A server bezel draws its cooling air through this panel, which also keeps fingers out. Datum: the frame's centre on the seat plane, 15.5 mm ahead of the chassis.

- At least 47% open; no 5 mm rod may pass.
- Seat free from x -170.5 to 199; walls at y ±41.1.
- 2.5 mm screws: (-160,-18), (-160,24), (-106,24), (-43,34.5), (35,34.5), (128,34.5), (190.5,17.5), (190.5,-34).
- Lips 1 mm above the seat hold the edge at y -40.5, either side of a wall gap.
- Close that gap: x -102.5 to 80.5, narrowing 9° a side rearward.
- Clear 1.4 mm wall ribs beyond y 37: x -124.8, -83.2, 0, 83.2, 163 (13 high); ±20.8, ±62.4, ±104 (3 high).
- Take a trim's 7 mm hooks, along its 343 x 84 oval at (169.4,-24.5), (172.1,14.2), (112.4,27.8), (44.6,30.8), (-16.3,27.5), (-79.1,17.8), (-129.4,1.9); 2.2 mm posts at (95.3,26.9), (-61.9,17.3); 4.5 mm posts at (184,-4.1), (-148,-19.8); screws at (-129.5,-37), (121.5,-37).
- A 30 N palm pushes it rearward.
- Frame plastic, stored at -10 to 50 °C.
- 4,000 a year.

Mild steel, 1 mm thick, fits under the lips and carries the palm on narrow webs. Holes of 4 mm on a 5.25 mm staggered pitch are 53% open and leave 1.25 mm webs, wider than the sheet is thick, so they punch cleanly. Cluster tools on a turret avoid a dedicated die at this volume.

Two flanges are folded rearward. The near one fills the wall gap with 0.5 mm of play a side, tapers with it and stops 1 mm short of the chassis. The far one is notched for the tall ribs; short slots clear the low ones.

The plastic frame moves about 0.37 mm against the steel over 195 mm and 30 K. One 2.7 mm hole therefore locates the panel, a slot sets its angle, and the other screw holes are 3.5 mm.

The trim's hooks get 9 x 2 mm slots. Vents just beside a bend shrink to 3.5 mm and stay 1 mm clear, to distort less, or shift slightly into its edge. Those on a bend are folded with it and pulled somewhat oval. Black paint keeps the vented area dark.

CAD program (CadQuery, mm):

```python
"""Grille, as it lies in the frame: z runs rearward from the frame's show face, and the seat plane is at z = 7.5."""

import math
from itertools import groupby
import cadquery as cq

length = 430
height = 88
deck = 7.5  # top of the ribs, rim and bosses, on which the grille lies
gap_x, gap_lean = (-102.5, 80.5), 9  # the gap in the near wall, at the deck
rib_pitch = 20.8
edge_rib_y = 34.5
tall_rib_x = [k * rib_pitch for k in (-6, -4, 0, 4)] + [163]
short_rib_x = [k * rib_pitch for k in (-5, -3, -1, 1, 3, 5)]
wall_rib_foot = 37
oval_at, oval_lean = (18.5, -12), 3
outer = (171.5, 42)
hook_angles = (-29, 25.5, 56, 80.5, 101, 124, 149)
hook_edge = 0.15
post_t = 1.4
end_posts = ((34.5, -4), (-29.3, -3))
top_posts, top_post_w = ((18, 4), (-12, 4)), 2.2
sheet, bend_r, bend_k = 1, 1, 0.38
hole_d, hole_pitch, row_lean, first_hole = 4, 5.25, 3.5, (2.1, 3)
small_hole_d, mouth_w = 3.5, 3  # vents beside a bend and at an edge
grille_x, grille_near = (-169.5, 198), -40.5
far_flange_y, far_flange_top = 40.6, 14
near_flange_y, near_flange_top, flange_play = -43.5, 22, 0.5
flange_break_x, notch_w, notch_y, rib_slot_w = (132, 165), 4, 33.5, 3
screw_hole_d, locating_play, hook_slot, post_slot_l = 3.5, 0.2, (9, 2), 6.5
screw_d = 2.5
screw_at = [(-160, -18), (-160, 24), (-106, 24), (-43, edge_rib_y), (35, edge_rib_y), (128, edge_rib_y), (190.5, 17.5)]
screw_at += [(190.5, -34)]  # behind the near wall
tail_screw_at = [(-129.5, -37), (121.5, -37)]  # into the trim's two ends, behind the near wall
locating_screw, slot_screw = screw_at[4], screw_at[1]  # a close hole and a slot set the grille, and let the frame grow with heat
gap_slope = math.tan(math.radians(gap_lean))


def turned(x, y, angle):
    c, s = math.cos(math.radians(angle)), math.sin(math.radians(angle))
    return x * c - y * s, x * s + y * c


def on_oval(angle, a, b):
    """A place on an ellipse about the window's centre, as (x, y, angle): x along it, y outward."""
    c, s = math.cos(math.radians(angle)), math.sin(math.radians(angle))
    u, v = turned(a * c, b * s, oval_lean)
    return oval_at[0] + u, oval_at[1] + v, oval_lean + math.degrees(math.atan2(-b * c, a * s))


def lattice(column, row):
    """A place in the grille's pattern, which is staggered at 60 degrees."""
    u, v = turned(hole_pitch * (column + row % 2 / 2), hole_pitch * row * math.sqrt(3) / 2, row_lean)
    return first_hole[0] + u, first_hole[1] + v


hook_places = [on_oval(angle, *outer) for angle in hook_angles]
bend_zone, bend_z = math.pi / 2 * (bend_r + bend_k * sheet), deck + sheet + bend_r
far_bend_y, near_bend_y = far_flange_y - sheet - bend_r, near_flange_y + sheet + bend_r
bend_lines = (far_bend_y + bend_zone / 2, near_bend_y - bend_zone / 2)
flat_far = far_bend_y + bend_zone + far_flange_top - bend_z
flat_near = near_bend_y - bend_zone - near_flange_top + bend_z
tongue_x, tongue_taper = (gap_x[0] + flange_play, gap_x[1] - flange_play), (near_bend_y - flat_near) * gap_slope
grille_outline = [(grille_x[0], grille_near), (tongue_x[0], grille_near), (tongue_x[0], near_bend_y), (tongue_x[0] + tongue_taper, flat_near),
                  (tongue_x[1] - tongue_taper, flat_near), (tongue_x[1], near_bend_y), (tongue_x[1], grille_near), (grille_x[1], grille_near),
                  (grille_x[1], flat_far), (grille_x[0], flat_far)]
fixing_holes = [(*at, screw_d + locating_play if at == locating_screw else screw_hole_d) for at in screw_at + tail_screw_at if at != slot_screw]
fixing_holes += [(*lattice(*at), top_post_w + locating_play) for at in top_posts]
fixing_slots = []
for x, y, angle in hook_places:
    u, v = turned(0, hook_edge - hook_slot[1] / 2, angle)
    fixing_slots.append((x + u, y + v, angle, *hook_slot))
fixing_slots += [(*lattice(*at), row_lean, post_slot_l, post_t + locating_play) for at in end_posts]
fixing_slots += [(*slot_screw, 0, screw_hole_d, screw_d + locating_play)]


def notch(x, w, y0, y1):
    """A rectangular cut in the flat, as (x, y, angle, length, width)."""
    return x, (y0 + y1) / 2, 0, w, y1 - y0


rib_cuts = [notch(x, notch_w, notch_y, flat_far + 1) for x in tall_rib_x]
rib_cuts += [notch(x, rib_slot_w, wall_rib_foot - 1.5, flat_far - 2.5 * sheet) for x in short_rib_x]
rib_cuts += [notch(sum(flange_break_x) / 2, flange_break_x[1] - flange_break_x[0], far_bend_y - 1, flat_far + 1)]


def to_cut(x, y, u, v, angle, *sizes):
    """How far a point lies from a rectangular cut; negative inside it."""
    a, b = (abs(q) - size / 2 for q, size in zip(turned(x - u, y - v, -angle), sizes))
    return math.hypot(a, b) if min(a, b) > 0 else max(a, b)


def to_outline(x, y):
    """How far a point lies from each edge of the flat; negative off the metal."""
    to_floor, to_tongue = y - grille_near, min(x - tongue_x[0], tongue_x[1] - x) - max(near_bend_y - y, 0) * gap_slope
    to_near = math.hypot(to_floor, to_tongue) if min(to_floor, to_tongue) > 0 else max(to_floor, to_tongue)
    return x - grille_x[0], grille_x[1] - x, flat_far - y, y - flat_near, to_near


def by_bend(x, y):
    """A vent as (x, y, d). One just beside a bend is moved into its edge, or is made a size smaller and kept clear; one across a bend stays."""
    off = y - bend_lines[y < 0]
    gap, away = abs(off) - (bend_zone + hole_d) / 2, math.copysign(1, off)
    if not -0.05 < gap < sheet or y < 0 and not tongue_x[0] < x < tongue_x[1]:
        return x, y, hole_d
    if gap < 0.2:
        return x, y - away * (gap + 0.05), hole_d
    return x, y + away * max(sheet + 0.01 - gap - (hole_d - small_hole_d) / 2, 0), small_hole_d


def perforation():
    """The vents by column and row, in one pattern that runs through the bends and off the edges, and the mouths that open some to an edge."""
    vents, mouths = {}, []
    for row in range(-17, 14):
        for column in range(-36, 40):
            x, y, d = by_bend(*lattice(column, row))
            web, cut_open = d / 2 + sheet, math.sqrt(d**2 - mouth_w**2) / 2
            to_ribs = [to_cut(x, y, *cut) for cut in rib_cuts]
            edge, second, *_ = sorted((*to_outline(x, y), *to_ribs))
            to_fixing = min(*(to_cut(x, y, *cut) for cut in fixing_slots), *(math.dist((x, y), at) - size / 2 for *at, size in fixing_holes))
            to_far_bend = abs(y - bend_lines[0]) - bend_zone / 2
            # Behind the frame and the trim, plain metal stays round the fixings, beside the ribs and in corners
            if edge < 0.3 - d / 2 or min(second, to_fixing, max(edge, to_far_bend)) < web or cut_open < min(to_ribs) < web:
                continue
            vents[column, row] = x, y, d
            if cut_open < edge < web:  # a sliver or a needle would stand along the edge: it is punched away
                left, *mouth = min((min(to_outline(x + u, y + v)), x + u, y + v) for u, v in (turned(d / 2, 0, 90 * k) for k in range(4)))
                if edge - left > 0.9 * d / 2:  # but not at a corner
                    mouths.append((*mouth, 0, mouth_w, mouth_w))
    return vents, mouths


vents, mouths = perforation()
field = [(x, y) for x, y, d in vents.values() if d == hole_d and grille_x[0] + hole_d < x < grille_x[1] - hole_d and grille_near + hole_d < y < notch_y - hole_d]
flat = cq.Sketch().polygon([*grille_outline, grille_outline[0]])
for x, y, angle, l, w in rib_cuts + fixing_slots + mouths:
    flat.push([(x, y)]).rect(l, w, angle, mode="s")
for d, holes in groupby(sorted(fixing_holes + [v for v in vents.values() if v[:2] not in field], key=lambda v: v[2]), key=lambda v: v[2]):
    flat.push([hole[:2] for hole in holes]).circle(d / 2, mode="s")
flat.reset()


def strip(y0, y1):
    """The faces of the flat between two lines along x."""
    return list(flat.copy().push([(0, (y0 + y1) / 2)]).rect(length, abs(y1 - y0), mode="i").reset().clean())


*corners, floor = sorted(strip(near_bend_y, far_bend_y), key=lambda f: f.Area())
up = cq.Vector(0, 0, sheet)
field_wires = [cq.Wire.makeCircle(hole_d / 2, cq.Vector(x, y, 0), cq.Vector(0, 0, 1)) for x, y in field]
on_deck = cq.Location((0, 0, deck))
grille = cq.Solid.extrudeLinear(floor.outerWire(), floor.innerWires() + field_wires, up).moved(on_deck)

# The flanges are turned up; the webs that cross a bend are laid on its inner face and thickened outward
bend = (
    cq.Workplane("YZ", origin=(-length / 2, 0, 0))
    .moveTo(-bend_r, 0)
    .threePointArc((0, -bend_r), (bend_r, 0))
    .close()
    .extrude(length)
    .faces("%CYLINDER")
    .val()
)
to_chord = cq.Location((0, 0, 1), (1, 0, 0), math.degrees(math.acos(bend_r * math.sqrt(2) / bend_zone)))
folds = [cq.Solid.extrudeLinear(f, up).moved(on_deck) for f in corners]
for side, start in ((1, far_bend_y), (-1, near_bend_y)):
    end = start + side * bend_zone
    flange_place = cq.Location((0, start, bend_z), (1, 0, 0), side * 90) * cq.Location((0, -end, -bend_r - sheet))
    folds += [cq.Solid.extrudeLinear(f, up).moved(flange_place) for f in strip(end, side * height)]
    web_place = cq.Location((0, start, bend_z), (1, 0, 0), side * 45)
    chord_place = to_chord * cq.Location((0, -(start + end) / 2, 0))
    for f in strip(start, end):
        webs = bend.intersect(cq.Solid.extrudeLinear(f.moved(chord_place), cq.Vector(0, 0, -3)))
        folds += [web.thicken(math.copysign(sheet, -web.normalAt().z)).moved(web_place) for web in webs.Faces()]

result = cq.Workplane(obj=grille.fuse(*folds, glue=True, tol=1e-4))
```
